The sheet-metal body of an outdoor robot is screwed down along both sides, through a 4 mm aluminium deck. Design the member under the deck that receives these screws.

- It is welded to the outer face of a steel web, 3 mm thick and 1,244 mm long, with its top level with the web's upper edge.
- Twelve M5 screws come from above in a row 28 mm out from the web's face, 108 mm apart and centred on the web's length. They reach 9 mm below the deck.
- Jolts and gusts pull with up to 150 N at each screw.
- Damper posts pass 12 mm below the deck.
- The underside is open to spray. No one can hold a nut there once the robot is built.
- 80 a year.

The screws need fixed threads in a shallow space, so a sawn flat bar is enough: S235, 35 x 5 mm and as long as the web, 1,244 mm.

The thread sets the thickness. At 5 mm an M5 screw has six turns in steel, and 7 mm stays free between the bar and the damper posts. The screws' ends stand 4 mm out below the bar, which leaves 3 mm where one is over a post. Bending hardly matters: 150 N x 28 mm over one pitch of 108 mm, with 108 x 5² / 6 = 450 mm³, makes 9 MPa. The width of 35 mm puts the row of holes 7 mm from the outer edge.

A long bar pulls out of line as it is welded. The twelve threads are therefore tapped through a template on the welded frame, before it is coated. Powder coating with the frame protects the bar from spray. The threads are plugged meanwhile, and thread lock on the screws seals them.

The part in CadQuery (millimetres):

```python
"""Rail, drawn about the middle of its underside: the web's face is at x = -17.5, the web's upper edge at z = 5.

WEB_X and BODY_SCREW_X are measured from the robot's middle plane.
"""

import cadquery as cq

HULL_Y = 625
FRAME_T = 3
FRAME_Y = HULL_Y - FRAME_T
WEB_X = 200  # outer face of the frame's webs
RAIL_W = 35
RAIL_T = 5
BODY_SCREW_X, BODY_SCREW_Y = 228, [-594 + 108 * k for k in range(12)]

RAIL_HOLES = [(BODY_SCREW_X - WEB_X - RAIL_W / 2, y) for y in BODY_SCREW_Y]

result = (
    cq.Workplane("XY")
    .box(RAIL_W, 2 * FRAME_Y, RAIL_T, centered=(True, True, False))
    .faces(">Z")
    .workplane(origin=(0, 0, RAIL_T))
    .pushPoints(RAIL_HOLES)
    .hole(5)
)
```
